- The moving plate of a holding brake in a servo motor. Springs press it on a friction disc; a ring magnet pulls it back 0.2 mm to release.
- Datum: shaft axis and the magnet's pole face.
- Magnet: inner pole 13 to 26 mm in diameter, outer pole 41 to 51. It sends about 0.40 mWb through this plate when hot.
- Six springs, 3.2 mm across, push with 146 N in all on a 46 mm circle, at 0, 60, 120 degrees and so on.
- Friction ring on the other side: 35 to 41.4 mm in diameter, 0.98 N m.
- Three fixed posts, 4 mm across, stand on the 46 mm circle at 30, 150 and 270 degrees. They are the only hold against turning.
- Two 0.9 mm leads pass at 210 degrees, near radius 23.
- The shaft is 12 mm thick; the housing's bore is 51.6 mm.
- One per motor, 20,000 a year.

The plate is part of the magnetic circuit, so it has to be soft steel and thick enough. All the flux crosses the ring at the inner pole's edge: with 3.3 mm that is pi x 26 x 3.3 = 270 mm², and 0.40 mWb makes 1.5 T, below saturation. DC01 does this cheaply. It is blanked, then ground on both faces, since a gap of 0.2 mm needs flat ones, and blackened.

At 50.6 mm across it covers nearly all of the outer pole and clears the housing by 0.5 mm. The 13.4 mm bore clears the shaft by 0.7.

Three open notches, 4.2 mm wide, slide on the posts and take the torque, about 14 N at each. Their 0.2 mm of play lets the plate turn half a degree. A fourth notch, 4 mm wide, lets the leads through. The springs bear on the plain rim between them.

The model, in FreeCAD:

```python
"""Armature. It covers both poles; its notches slide on the spacers and take the braking torque."""

import FreeCAD as App
import Part
from FreeCAD import Vector

BRAKE_CIRCLE = 46
POST_ANGLES = (30, 150, 270)
LEAD_ANGLE, LEAD_NOTCH_W = 210, 4
ARMATURE_T = 3.3
PLATE_D = 50.6
ARMATURE_BORE = 13.4
SPACER_D = 4
SPACER_PLAY = 0.2


def rim_notches(circle, angles, width):
    """Round-ended notches from a circle out through the rim, as solids to cut."""
    r, w = circle / 2, width / 2
    end = Part.Arc(Vector(r, w, 0), Vector(r - w, 0, 0), Vector(r, -w, 0)).toShape()
    sides = Part.makePolygon([
        Vector(r, -w, 0),
        Vector(r + 10, -w, 0),
        Vector(r + 10, w, 0),
        Vector(r, w, 0),
    ])
    notch = Part.Face(Part.Wire([end] + sides.Edges)).extrude(Vector(0, 0, ARMATURE_T))
    return [notch.rotated(Vector(0, 0, 0), Vector(0, 0, 1), angle) for angle in angles]


plate = Part.makeCylinder(PLATE_D / 2, ARMATURE_T)
cuts = rim_notches(BRAKE_CIRCLE + 1, [LEAD_ANGLE], LEAD_NOTCH_W)
cuts += rim_notches(BRAKE_CIRCLE, POST_ANGLES, SPACER_D + SPACER_PLAY)
cuts.append(Part.makeCylinder(ARMATURE_BORE / 2, ARMATURE_T))

result = plate.cut(cuts).removeSplitter()
Part.show(result)
```
